A robot's head nods on this shaft, 20 degrees each way. Measured from the neck's middle, two ball bearings of 8 mm bore sit with their outer faces at -19.1 and 9.1 mm. A gear with a long hub on one side and a plain hub on the other are each fixed to the shaft by a 3 mm cross pin, 26 mm from the middle; both hubs end at 33 mm. Beyond them, the 3 mm ears of the head's bracket must be able to hang on the shaft while they are screwed to the hubs. The drive slips at 2.6 N m, half of which crosses the shaft to the plain hub. Assembly is by hand, with retaining compound in the bearings. Dry rooms; 200 a year.

The shaft passes 1.3 N m to the far hub. On 8 mm that is about 13 MPa of shear, so strength isn't the question even beside a pin hole; each side of a pin carries about 160 N. Fit and assembly decide.

I turn it from 303 stainless steel, which cuts cleanly and needs no plating that would spoil the fit. The diameter is 7.98 mm over the whole length: it slides through both bearings by hand, and the compound fills the 0.02 mm.

It is 71.6 mm long, so each end stands 2.8 mm beyond its hub. That gives the ears a ledge to hang on, yet the ends don't stand out past them. Two 3 mm cross holes lie 26 mm either side of the middle and point the same way. Both ends have 0.4 mm chamfers to lead into the bearings.

The model, in build123d:

```python
"""Tilt shaft. Along x from the neck's middle, with a hole for each hub's cross pin; the ears of the head's bracket hang on its ends while they are screwed on."""

from build123d import *

TILT_BEARING = (8, 16, 5)
SEAT_PLAY = 0.02  # on the diameter: the shaft slides into its bearings by hand
TILT_CROSS_PIN = 3
TILT_CROSS_X = 26
TILT_END = 35.8
SIDES = (-1, 1)

with BuildPart() as shaft:
    Cylinder((TILT_BEARING[0] - SEAT_PLAY) / 2, 2 * TILT_END, rotation=(0, 90, 0))
    chamfer(shaft.edges().filter_by(GeomType.CIRCLE), 0.4)
    with Locations(*[(s * TILT_CROSS_X, 0, 0) for s in SIDES]):
        Cylinder(TILT_CROSS_PIN / 2, 10, rotation=(90, 0, 0), mode=Mode.SUBTRACT)

result = shaft.part
```
